Two of these parts hold the lower pivot of the air cylinder that lifts a stage figure's arms; 120 are needed a year. Each stands on the flat top of a 25.4 mm square tube with 3.5 mm corners, and is welded there.

The pivot pin is 6.3 mm in diameter. Its axis lies 30 mm above the tube's top and 42.9 mm in front of its centre line. The cylinder's 9.5 mm wide tang swings between the pair, whose inner faces are 11 mm apart. The worst load comes from a hand on a raised arm: 1,030 N along the cylinder, shared by both, pushing down and about 8 degrees forward. The pin must turn freely through both holes. Use is indoors.

The pin hangs well forward of the foot, so bending at the weld governs. Each lug takes 515 N, which makes about 24 N m there. On a foot 18.4 mm long and 3 mm thick that is about 150 MPa with the direct load, inside the yield of S235. The foot uses the tube's whole flat width.

The outline is laser-cut. A 14 mm high back edge and two straight flanks carry the depth forward, and the flanks run tangent into an eye of 8 mm radius. That leaves 4.8 mm of steel around the hole, where the pin presses with only 515 / (3 × 6.3) = 27 MPa.

The 6.35 mm holes are drilled and reamed together after both lugs are welded on. Holes cut beforehand would not stay in line, and the pin would bind.

CAD program (build123d, mm):

```python
"""Cylinder lug, drawn flat: y is up from the tube's top, and -x is forward from its centre line."""

import math
from build123d import *

TUBE = 25.4  # square tube
SHEET = 3
CYLINDER_STUB_TOP = 1152
CYLINDER_STUB_R = 3.5
PILLOW_H = 30.2
SHAFT_Y = -TUBE / 2 - PILLOW_H
PIVOT_Y, PIVOT_Z = SHAFT_Y, 1182  # plumb under the shaft that carries the arms
LUG_FOOT = TUBE - 2 * CYLINDER_STUB_R
LUG_EYE = 8
LUG_BACK = 14
PIN_HOLE = 6.35
CUT = Mode.SUBTRACT
LUG_HOLE_AT = (PIVOT_Y, PIVOT_Z - CYLINDER_STUB_TOP)

eye = Vector(LUG_HOLE_AT)

def flank_end(heel, side):
    """Where the flank that starts at heel runs into the eye."""
    reach = heel - eye
    return eye + reach.normalized().rotate(Axis.Z, side * math.degrees(math.acos(LUG_EYE / reach.length))) * LUG_EYE

front, back = Vector(-LUG_FOOT / 2, 0), Vector(LUG_FOOT / 2, LUG_BACK)
with BuildPart() as lug:
    with BuildSketch():
        with BuildLine():
            Polyline(flank_end(front, -1), front, (LUG_FOOT / 2, 0), back, flank_end(back, 1))
            ThreePointArc(flank_end(back, 1), eye - Vector(LUG_EYE, 0), flank_end(front, -1))
        make_face()
        with Locations(eye):
            Circle(PIN_HOLE / 2, mode=CUT)
    extrude(amount=SHEET)

result = lug.part
```
